Staff reach into a dark measuring chamber through a 76 mm round hole in its 6 mm aluminium deck, to wipe it or to free a jammed plate. We need the lid for that hole. While it is on, a very sensitive light detector works in the chamber, so room light must not get past the edge. It carries no load and is removed with a hand tool only for cleaning.

Measured from the hole's centre, the deck has two M3 threads at a radius of 42 mm, at 70° and 250° anticlockwise from the right. Two neighbours stand on the deck: a pump's foot, with its nearest corner 2 mm to the right and 46 mm behind, and an optical base that begins 47.5 mm to the left. Expect water and 70% ethanol. We build 300 readers a year with one lid each.

Light creeps through a straight gap, so the lid has a step. A flange 90 mm across and 3 mm thick lies on the deck, and a spigot 75.6 mm across reaches 2 mm into the hole. Light would have to pass 7 mm between two flat faces, then turn down a gap of 0.2 mm. Black anodising absorbs much of what enters, and no rubber seal is needed.

The pump's foot limits the flange: its nearest corner is 46.04 mm from the hole's centre. The lid can shift 0.2 mm in its hole and the foot 0.25 mm on its screws, so a flange 92 mm across could overlap the foot by 0.41 mm, and the lid would not lie flat. I therefore make it 90 mm across. That leaves 0.59 mm at worst, and light still has 7 mm of flat faces to pass. The screws allow it: a 3.4 mm hole at a radius of 42 mm then keeps 1.3 mm of metal to the rim, enough for a lid without load, and 2.3 mm to the edge of the hole below.

I mill it from 6061-T6. Step and screw holes are simple cuts, and the anodised surface stands wiping with water and ethanol. Tumbling first takes the sharp edges off a piece that is handled bare.

CAD program (FreeCAD, mm):

```python
"""Port disc."""

import math

import FreeCAD as App
import Part
from FreeCAD import Vector

CLEAR = {2.5: 2.9, 3: 3.4, 4: 4.5, 6: 6.6}


def ring(radius, angles, z=0):
    return [
        Vector(
            radius * math.cos(math.radians(a)),
            radius * math.sin(math.radians(a)),
            z,
        )
        for a in angles
    ]


DISC_D = 90  # clears the corner of the pump's foot
DISC_T = 3
DISC_HOLE = 76
DISC_STEP = 2
DISC_SCREWS = ring(42, (70, 250), DISC_T)


def drill(shape, places, d, depth):
    holes = [Part.makeCylinder(d / 2, depth, p, Vector(0, 0, -1)) for p in places]
    return shape.cut(holes)


disc = Part.makeCylinder(DISC_D / 2, DISC_T)
step = Part.makeCylinder((DISC_HOLE - 0.4) / 2, DISC_STEP, Vector(0, 0, -DISC_STEP))
disc = disc.fuse(step).removeSplitter()
disc = drill(disc, DISC_SCREWS, CLEAR[3], DISC_T)

result = disc
Part.show(result)
```
